Wire for a coil winder rises past a felt tensioner and over a row of rollers high above the machine, and one upright on the cabinet's side wall has to carry both. With the lower of two M6 fixing points in the wall as datum, the second lies 62 mm above it, the tensioner's M5 stud 150 mm, two eyelet brackets 12 mm wide with M4 screws 128 and 172 mm, both 8 mm to the rear, and the roller axle's M6 stud, 9.5 mm long, 350.5 mm. The wire pulls with up to 30 N on each side of a roller 29 mm out from the upright and leaves it slanting outward by up to 30 degrees; a wire guide further down decides where it is laid, so a little sway does no harm, and 500 machines are built a year.

All that guides the wire sits on one flat side, so a length of flat bar will do. I saw 369 mm from 30 × 10 mm 6061, drill and tap it, and anodise it. No face needs milling.

The 10 mm thickness takes the whole 9.5 mm of the axle's stud and gives the M5 stud two diameters of thread. The 30 mm width has room for the 12 mm eyelet brackets, which sit 8 mm off the middle. Two 6.6 mm holes take the wall screws.

The slanting wire pulls outward with 30 × sin 30° = 15 N, 288 mm above the upper screw. Together with the load on the roller that makes at most 6,250 N mm there, and 6,250 / 390 = 16 MPa across the screw hole. The slant alone bends the top by 15 × 288³ / (3 × 69,000 × 2,500) = 0.7 mm, which the guide below makes harmless.

The model, in OpenSCAD:

```openscad
// Mast. The origin is the middle of its foot, on the side against the wall and 10 mm below the lower wall screw;
// x runs to the rear, y up and z outward. The heights below count from the bench, and MAST_Y from the cabinet's front.

$fn = 96;

function polar(r, angle, about = [0, 0]) = about + r * [cos(angle), sin(angle)];

function circle_of(d, count, start = 45, about = [0, 0]) =
    [for (k = [0 : count - 1]) polar(d / 2, start + k * 360 / count, about)];

CLEAR_6 = 6.6;
MAST_Y = 252;
MAST_W = 30;
MAST_T = 10;
MAST_FOOT = 150;
MAST_TOP = 519;
MAST_BOLTS = [160, 222];
AXLE_Z = 510.5;
ROLLER_ROOT = 16;
TENSION_Z = 310;
TENSION_EYES = circle_of(44, 2, 270, [MAST_Y + ROLLER_ROOT / 2, TENSION_Z]);  // eyelets below and above hold the wire between the felts

module pierce(spots, d) {
    for (p = spots) translate(p) circle(d = d);
}

module mast() {
    linear_extrude(MAST_T) difference() {
        translate([-MAST_W / 2, 0]) square([MAST_W, MAST_TOP - MAST_FOOT]);
        pierce([for (z = MAST_BOLTS) [0, z - MAST_FOOT]], CLEAR_6);
        pierce([[0, AXLE_Z - MAST_FOOT]], 6);
        pierce([[0, TENSION_Z - MAST_FOOT]], 5);
        pierce([for (p = TENSION_EYES) p - [MAST_Y, MAST_FOOT]], 4);
    }
}

mast();
```
